A double-acting air piston drives a gripper's jaws, moving 8.7 mm in a 42 mm bore between a base cover's floor, taken as the datum, and a roof 22 mm above it. An 18 mm bush collar hangs 5 mm below the roof and a ring 37 mm inside stands 4.6 mm above the floor; the steel rod ends in an 8.98 mm pilot 1.9 mm long, whose end lies at 6.3 mm when the piston is down, with an M5 thread for a button-head screw (head 9.5 × 2.75 mm) on a 10 × 1 mm sealing washer. It carries a 38 × 2 mm O-ring, a split guide ring 2.5 mm wide and 1.5 mm thick, and a ring magnet 36 × 30 × 2 mm read through the bore's wall, at up to 8 bar and 1,108 N, 400 a year.

Every feature is round, so the piston is turned from 6061-T6 bar and anodised. Aluminium is light and does not shield the magnet from its switches.

- Its height is fixed by the travel: 22 − 8.7 = 13.3 mm, so it stops on the cover and on the roof.
- The disc is 41.6 mm, which leaves the bore to the guide ring and O-ring alone. The O-ring groove is 1.76 mm deep from the bore, a 12% squeeze for a moving seal.
- An 18 mm hub reaches the floor inside the cover's ring, and the disc starts 1 mm above that ring.
- A 19 mm well, 5.3 mm deep, takes the bush collar at the top of the stroke.
- The 9 mm socket centres the piston on the rod's pilot. From below, a 4 mm recess sinks the washer and screw head, 3.75 mm together.
- The magnet lies 0.2 mm below the top face, so it never strikes the roof.

The part in CadQuery (millimetres):

```python
"""Piston."""

import cadquery as cq

CLEARANCE = {3: 3.4, 4: 4.5, 5: 5.3}
EDGE = 0.4  # chamfer on outer edges
LEAD = 0.3  # lead-in of small holes
BORE_D = 42  # H8; fine bored, and honed to Ra 0.2 after the hard coat
GLAND_DEPTH = 1.76
GLAND_W = 2.4
PISTON_D = BORE_D - 0.4  # only the guide ring and the seal touch the bore
PISTON_H, HUB_D, HUB_CONE, DISC_FROM = 13.3, 18, 4, 5.6
BAND_Z, BAND_GROOVE_W, PISTON_GLAND_Z = 6.4, 2.6, 9.7
BAND_D = BORE_D - 0.04
BAND_T = 1.5
SOCKET_D, SOCKET_Z, HEAD_ROOM_D, HEAD_ROOM_H = 9, 6.3, 10.4, 4  # H7 for the rod's pilot
WELL_D, WELL_Z = 19, 8  # takes the rod bush when the jaws are open
MAGNET_D = 36
MAGNET_H = 2
MAGNET_GLUE = 0.2
MAGNET_Z = PISTON_H - MAGNET_H - MAGNET_GLUE
PISTON_M = 5

hub, rim, seat, well = HUB_D / 2, PISTON_D / 2, (MAGNET_D + MAGNET_GLUE) / 2, WELL_D / 2
socket, through, room = SOCKET_D / 2, CLEARANCE[PISTON_M] / 2, HEAD_ROOM_D / 2
piston = (
    cq.Workplane("XZ")
    .polyline([
        (room + LEAD, 0), (hub - EDGE, 0), (hub, EDGE), (hub, DISC_FROM - HUB_CONE), (hub + HUB_CONE, DISC_FROM),
        (rim - LEAD, DISC_FROM), (rim, DISC_FROM + LEAD), (rim, PISTON_H - EDGE), (rim - EDGE, PISTON_H),
        (seat + LEAD, PISTON_H), (seat, PISTON_H - LEAD), (seat, MAGNET_Z), (well + EDGE, MAGNET_Z), (well, MAGNET_Z - EDGE), (well, WELL_Z),
        (socket + LEAD, WELL_Z), (socket, WELL_Z - LEAD), (socket, SOCKET_Z), (through, SOCKET_Z),
        (through, HEAD_ROOM_H), (room, HEAD_ROOM_H), (room, LEAD),
    ])
    .close()
    .revolve(360, (0, 0, 0), (0, 1, 0))
)
band_groove = (
    cq.Workplane("XZ")
    .moveTo(BAND_D / 2 - BAND_T, BAND_Z)
    .rect(BAND_T, BAND_GROOVE_W, centered=False)
    .revolve(360, (0, 0, 0), (0, 1, 0))
)
gland = (
    cq.Workplane("XZ")
    .moveTo(BORE_D / 2 - GLAND_DEPTH, PISTON_GLAND_Z)
    .rect(GLAND_DEPTH, GLAND_W, centered=False)
    .revolve(360, (0, 0, 0), (0, 1, 0))
)

result = piston.cut(band_groove).cut(gland)
```
